The battery box of an outdoor carrier has a foam-sealed lid, hinged on the inner side and held by two toggle latches on the outer side. This part is the box's outer long side.

- It is welded against a folded trough that forms the floor and both ends: 530 mm long, 1.2 mm sheet, with bends of 2.4 mm outside radius.
- The trough's end walls are 194.8 mm high, and the seal's plane is level with them.
- The lid's foam gives 50 kPa when squeezed as intended.
- Each latch needs about 100 N of pull from the foam, or it rattles open.
- The latches sit at ±175 mm from mid-length, each on two 4 mm blind rivets, 122 and 147 mm above the underside.
- Rain must stay out, and hands reach over the top edge.
- 300 a year.

The latches decide the top edge. A plain 1.2 mm edge would press on 1.2 x 530 mm of foam, and at 50 kPa that is only 16 N for each latch. So I fold the top inward into a rim 8 mm wide. Over 527 mm it gives 8 x 527 x 0.05 = 211 N, or about 105 N a latch, less a little for the rounded bend. The rim also stiffens the edge and turns the raw sheet inward.

The rim is 3 mm shorter than the wall, so it passes between the trough's end walls when the part is set against them. The lower corners have 2.4 mm radii to follow the trough's bends, which lets the weld run on without a gap and keeps water out.

The material is 1.2 mm DC01, the same gauge as the trough, which folds well and welds evenly. The blank and its four 4.3 mm rivet holes are laser cut, the rim's free edge is deburred because hands brush it on their way out of the box, one brake fold makes the rim, and the box is powder coated as a whole.

The model, in FreeCAD:

```python
"""Outer wall."""

import math

import FreeCAD as App
import Part
from FreeCAD import Vector

ENDS = (-1, 1)
DECK_Z = 500
DECK_L = 530
BOX_H, BOX_T, BOX_BEND = 200, 1.2, 1.2
FOAM_T, FOAM_SQUEEZE = 6, 2  # closed-cell EPDM, 50 kPa at this squeeze
LEDGE, LEDGE_L = 8, DECK_L - 3  # the outer wall's rim is turned in, so that the foam presses each latch with 100 N
BOX_WALL_H = BOX_H - BOX_T - FOAM_T + FOAM_SQUEEZE
LATCH_X = 175
LATCH_Z = 658
RIVET_HOLE = 4.3
TOGGLE_LATCH_HX = [-11, -36]  # screw holes, from the lever's pivot


def pressing(points, radius, thickness):
    """The section of bent sheet: one face runs through the points, and the metal lies to its left."""
    a, b, c = points  # a square bend to the left at b
    u = (b - a).normalize()
    v = (c - b).normalize()
    centre = b + (v - u) * radius
    middle = (u - v).normalize()
    inner = radius - thickness
    edges = [
        Part.LineSegment(a, centre - v * radius),
        Part.Arc(centre - v * radius, centre + middle * radius, centre + u * radius),
        Part.LineSegment(centre + u * radius, c),
        Part.LineSegment(c, c - u * thickness),
        Part.LineSegment(c - u * thickness, centre + u * inner),
        Part.Arc(centre + u * inner, centre + middle * inner, centre - v * inner),
        Part.LineSegment(centre - v * inner, a + v * thickness),
        Part.LineSegment(a + v * thickness, a),
    ]
    return Part.Face(Part.Wire([e.toShape() for e in edges]))


def wall_outline(high, holes):
    """y is the height above the box's underside; holes are (x, z, diameter), with z the height above the ground, where the underside lies at DECK_Z."""
    x1 = DECK_L / 2
    r = BOX_BEND + BOX_T
    k = r * (1 - math.sqrt(0.5))
    edges = [
        Part.LineSegment(Vector(-x1 + r, 0, 0), Vector(x1 - r, 0, 0)),
        Part.Arc(Vector(x1 - r, 0, 0), Vector(x1 - k, k, 0), Vector(x1, r, 0)),
        Part.LineSegment(Vector(x1, r, 0), Vector(x1, high, 0)),
        Part.LineSegment(Vector(x1, high, 0), Vector(-x1, high, 0)),
        Part.LineSegment(Vector(-x1, high, 0), Vector(-x1, r, 0)),
        Part.Arc(Vector(-x1, r, 0), Vector(-x1 + k, k, 0), Vector(-x1 + r, 0, 0)),
    ]
    outline = Part.Face(Part.Wire([e.toShape() for e in edges]))
    for x, z, d in holes:
        circle = Part.Circle(Vector(x, z - DECK_Z, 0), Vector(0, 0, 1), d / 2)
        outline = outline.cut(Part.Face(Part.Wire(circle.toShape())))
    return outline


def outer_outline():
    """The outer wall up to where its rim begins to bend."""
    rivets = [(e * LATCH_X, LATCH_Z + h, RIVET_HOLE) for e in ENDS for h in TOGGLE_LATCH_HX]
    return wall_outline(BOX_WALL_H - BOX_BEND - BOX_T, rivets)


wall = outer_outline().extrude(Vector(0, 0, BOX_T))
x = -LEDGE_L / 2
rim = pressing(
    [Vector(x, BOX_WALL_H - LEDGE, 0), Vector(x, BOX_WALL_H, 0), Vector(x, BOX_WALL_H, LEDGE)],
    BOX_BEND + BOX_T,
    BOX_T,
).extrude(Vector(LEDGE_L, 0, 0))

result = wall.fuse(rim).removeSplitter()
Part.show(result)
```
